Front end of a racing drone: it holds the pilot's camera and carries a second one on top.

- Datum: midway between the two front posts, on the floor plate.
- Posts: 5 mm across, 14.5 mm to each side, 25 mm high up to a top plate that reaches 6 mm ahead of them.
- Pilot's camera: 19 mm wide, pivot 44 mm ahead and 14 mm up, tilted 15 to 60° by hand. It sweeps a 14.6 mm radius. An M2 x 6 screw with a 0.3 mm spring washer enters a 4 mm deep thread in each side.
- Action camera: 120 g, on a 20 mm strap; 10 N downward at full thrust, about 26 mm ahead of the posts. It should look upward, since the craft flies nose down.
- A receiver's 1.1 mm aerial needs its last 31 mm held well ahead of the plates.
- Propellers pass 26 mm from the centre line.
- 150 a year; crashes are common.

With 150 a year and a shape open on all sides, printing wins. PETG is stiff enough to keep both cameras steady, though a hard frontal hit can crack it. It is printed lying on a cheek, so that the layers run along the cage.

Two cheeks, 19 mm apart, are joined by a 3.2 mm roof and a chin bar. They slide over the posts in 5.2 mm bores, and the top plate traps them. The action camera's 10 N at 26 mm makes 260 N mm, or about 10 N at each end of the 25 mm bores.

The roof rises 16° to the front, which points the action camera up. Its strap runs through a 23 x 2.8 mm slot just under the roof.

Tapered windows thin the cheeks to 2.2 mm ears at the pivot. The M2 x 6 screw then reaches 3.5 mm into its 4 mm thread and squeezes the ear against the camera. A groove 1.4 mm deep in the front of one cheek holds the aerial.

The model, in FreeCAD:

```python
"""Nose. The camera cage, drawn where it sits on the aircraft: the front is toward -y, and the point midway between the front posts, on the floor plate, is at (0, -30, 12).
It is sleeved over the front posts, and its roof takes an action camera."""

import math
import FreeCAD as App
import Part
from FreeCAD import Vector

KEEL_Z = 3
KEEL_T = 2
ARM_T = 4
FLOOR_T = 3
POST_L = 25
ARM_Z = KEEL_Z + KEEL_T
FLOOR_Z = ARM_Z + ARM_T
DECK_Z = FLOOR_Z + FLOOR_T
TOP_Z = DECK_Z + POST_L
POST_X = 14.5
POST_Y = 30
NOSE_HALF, NOSE_REAR_Y, CAMERA_W, EAR_T, SLEEVE_D = 18.5, -26, 19, 2.2, 5.2  # 19 mm micro camera
CAMERA_Y = -74
CAMERA_Z = 26
ROOF_REAR, ROOF_FRONT, NOSE_TIP, CHIN = (-38.3, 38.7), (-74.3, 49), (-92.7, 22.5), (-73, 4.5)
ROOF_SLOPE, ROOF_T = 16, 3.2
ROOF_SLOT, ROOF_SLOT_L, ROOF_SLOT_W = (-57, 39), 23, 2.8  # for the action camera's strap
RIM = 0.5  # bevel round the windows and the slot
AERIAL_D, AERIAL_DEPTH, AERIAL_BEND = 1.1, 1.4, 4
AERIAL_WAY = [(-68.5, 39.2), (-75, 42), (-82, 34), (-87.5, 22)]  # a quarter wave at 2.4 GHz, 32 mm and more ahead of the plates
CORNERS = [(1, -1), (-1, -1), (-1, 1), (1, 1)]  # front left, front right, rear right, rear left
X_AXIS = Vector(1, 0, 0)


def four(x, y):
    return [(sx * x, sy * y) for sx, sy in CORNERS]


def both_sides(half):
    """Corners (x, y, radius) of one side, followed by their mirror images."""
    return half + [(-x, y, r) for x, y, r in reversed(half) if x]


def outline(corners, height):
    """An upright block through corners (x, y, radius), standing on z = 0."""
    points = [Vector(x, y, 0) for x, y, r in corners]
    block = Part.Face(Part.makePolygon(points + points[:1])).extrude(Vector(0, 0, height))
    for x, y, r in corners:
        if r:
            middle = Vector(x, y, height / 2)
            block = block.makeFillet(r, [e for e in block.Edges if (e.CenterOfMass - middle).Length < 0.01])
    return block


def heading(piece, point):
    """Direction of a piece [start, middle, end] at a point on it, with the centre and the sense of its arc."""
    start, middle, end = piece
    if middle is None:
        return (end - start).normalize(), None, 0
    centre = Part.Circle(start, middle, end).Center
    sense = 1 if (middle - start).cross(end - middle).x > 0 else -1
    return X_AXIS.cross(point - centre).normalize() * sense, centre, sense


def round_corner(before, after, radius):
    """Shorten two pieces, at least one of them straight, and return the arc that joins them."""
    corner = before[2]
    ends = [heading(before, corner), heading(after, corner)]
    u, v = ends[0][0], ends[1][0]
    shift = radius if u.cross(v).x > 0 else -radius
    arcs = [end for end in ends if end[1] is not None]
    if arcs:
        _, centre, sense = arcs[0]
        line = u if ends[0][1] is None else v
        offset = corner + X_AXIS.cross(line) * shift - centre
        reach = (corner - centre).Length - shift * sense
        along = offset.dot(line)
        root = math.sqrt(along ** 2 - offset.dot(offset) + reach ** 2)
        hub = centre + offset + line * min(-along - root, -along + root, key=abs)
    else:
        hub = corner + X_AXIS.cross(u + v) * (shift / (1 + u.dot(v)))
    touch = []
    for direction, centre, _ in ends:
        if centre is None:
            touch.append(hub - X_AXIS.cross(direction) * shift)
        else:
            touch.append(centre + (hub - centre).normalize() * (corner - centre).Length)
    before[2], after[0] = touch
    return [touch[0], hub + (corner - hub).normalize() * radius, touch[1]]


def path(points, x, radius=0, grow=0):
    """Edges through points (y, z) at x, their corners rounded by radius, then moved to their right by grow; a list [middle, end] among the points is an arc."""
    pieces, here = [], points[0]
    for point in points[1:]:
        middle, end = point if isinstance(point, list) else (None, point)
        if end != here:
            pieces.append([Vector(x, *here), None if middle is None else Vector(x, *middle), Vector(x, *end)])
            here = end
    if radius:
        closed = here == points[0]
        rounded = []
        for before, after in zip(pieces, pieces[1:] + (pieces[:1] if closed else [])):
            rounded += [before, round_corner(before, after, radius)]
        pieces = rounded if closed else rounded + pieces[-1:]
    if grow:
        pieces = [[None if p is None else p - X_AXIS.cross(heading(piece, p)[0]) * grow for p in piece] for piece in pieces]
    return [Part.makeLine(a, b) if m is None else Part.Arc(a, m, b).toShape() for a, m, b in pieces]


def contour(points, x, radius=0, grow=0):
    """A closed wire through points; grow widens it if they run counterclockwise."""
    return Part.Wire(path(points + points[:1], x, radius, grow))


def across(points, half, radius=0):
    """A contour extruded from -half to half."""
    return Part.Face(contour(points, -half, radius)).extrude(Vector(2 * half, 0, 0))


MAIN_POSTS = four(POST_X, POST_Y)

inner, slope = CAMERA_W / 2, math.radians(ROOF_SLOPE)
side = [(-20, DECK_Z), (-20, ROOF_REAR[1]), ROOF_REAR, ROOF_FRONT, [(-85, 36.8), NOSE_TIP], CHIN, [(-56, 9.7), (-38, DECK_Z)]]
window = [(-35, 19), (-35, 29.7), (-74, 40.7), [(-80.5, 31.7), (-85.5, 21)], (-72, 10), [(-54, 16.5), (-35, 19)]]
sill = [(-37, 22), (-37, 29), (-72.5, 39), [(-78.5, 31), (-82.5, 22)], (-71, 14), [(-54, 19.8), (-37, 22)]]
opening = [(-37.2, 22.3), (-37.2, 28.8), (-72.3, 38.7), (-77, 32.5), [(-71.5, 30.3), (-69.7, 26)], (-69.7, 21.5), (-64.5, 17.3), [(-52, 20.5), (-37.2, 22.3)]]
under_roof = lambda y: (y, ROOF_REAR[1] + ((ROOF_REAR[0] - y) * math.sin(slope) - ROOF_T) / math.cos(slope))
channel = [(-20, 0), (-20, 45), (-33, 45), under_roof(-33), under_roof(-100), (-100, 10.5), (-67, 10.5), (-63, 0)]
strap_slot = [
    (ROOF_SLOT[0] + a * math.cos(slope) + b * math.sin(slope), ROOF_SLOT[1] - a * math.sin(slope) + b * math.cos(slope))
    for a, b in reversed(four(ROOF_SLOT_L / 2, ROOF_SLOT_W / 2))
]

room = across(channel, inner)
room = room.makeFillet(2.5, [e for e in room.Edges if e.Length > 60])

nose = across(side, NOSE_HALF)
nose = nose.makeFillet(2.5, [e for e in nose.Edges if abs(e.CenterOfMass.x) < 0.01 and e.CenterOfMass.y < -70])
nose = nose.makeChamfer(1.5, [e for f in nose.Faces if abs(f.CenterOfMass.x) > NOSE_HALF - 0.01 for e in f.Edges])
nose = nose.cut(across([(-19, TOP_Z), (-36.3, TOP_Z), (-38.8, TOP_Z + 2.5), (-19, TOP_Z + 2.5)], NOSE_HALF + 1))  # seat of the top plate
nose = nose.common(outline(both_sides([(NOSE_HALF + 0.1, NOSE_REAR_Y, 4), (NOSE_HALF + 0.1, -80, 15), (13, -96, 0)]), 60))
nose = nose.cut(room)
for way in (1, -1):
    mouth = contour(window, way * (NOSE_HALF + 0.2), 2.5, RIM)
    nose = nose.cut(Part.makeLoft([mouth, contour(window, way * (NOSE_HALF - RIM), 2.5), contour(sill, way * (inner + EAR_T), 1.2)], True, True))
nose = nose.cut(across(opening, NOSE_HALF, 1.2))
for way in (1, -1):
    rims = [contour(strap_slot, way * (NOSE_HALF - inset), 1, grow) for inset, grow in ((RIM, 0), (-RIM, 2 * RIM))]
    nose = nose.cut(Part.makeLoft(rims, True, True))  # bevelled rim of the strap slot

groove_half = (AERIAL_D + 0.1) / 2
left = path(AERIAL_WAY, -inner, AERIAL_BEND, -groove_half)
right = path(AERIAL_WAY, -inner, AERIAL_BEND, groove_half)
ends = [Part.makeLine(left[i].Vertexes[i].Point, right[i].Vertexes[i].Point) for i in (0, -1)]
groove = Part.Face(Part.Wire(Part.sortEdges(left + right + ends)[0]))
nose = nose.cut(groove.extrude(Vector(-AERIAL_DEPTH, 0, 0)))  # groove for the receiver's aerial

nose = nose.cut(across(strap_slot, NOSE_HALF, 1))
nose = nose.cut(Part.makeCylinder(1.1, 2 * NOSE_HALF, Vector(-NOSE_HALF, CAMERA_Y, CAMERA_Z), X_AXIS))
for x, y in MAIN_POSTS[:2]:
    nose = nose.cut(Part.makeCylinder(SLEEVE_D / 2, POST_L, Vector(x, y, DECK_Z)))

result = nose.removeSplitter()
Part.show(result)
```
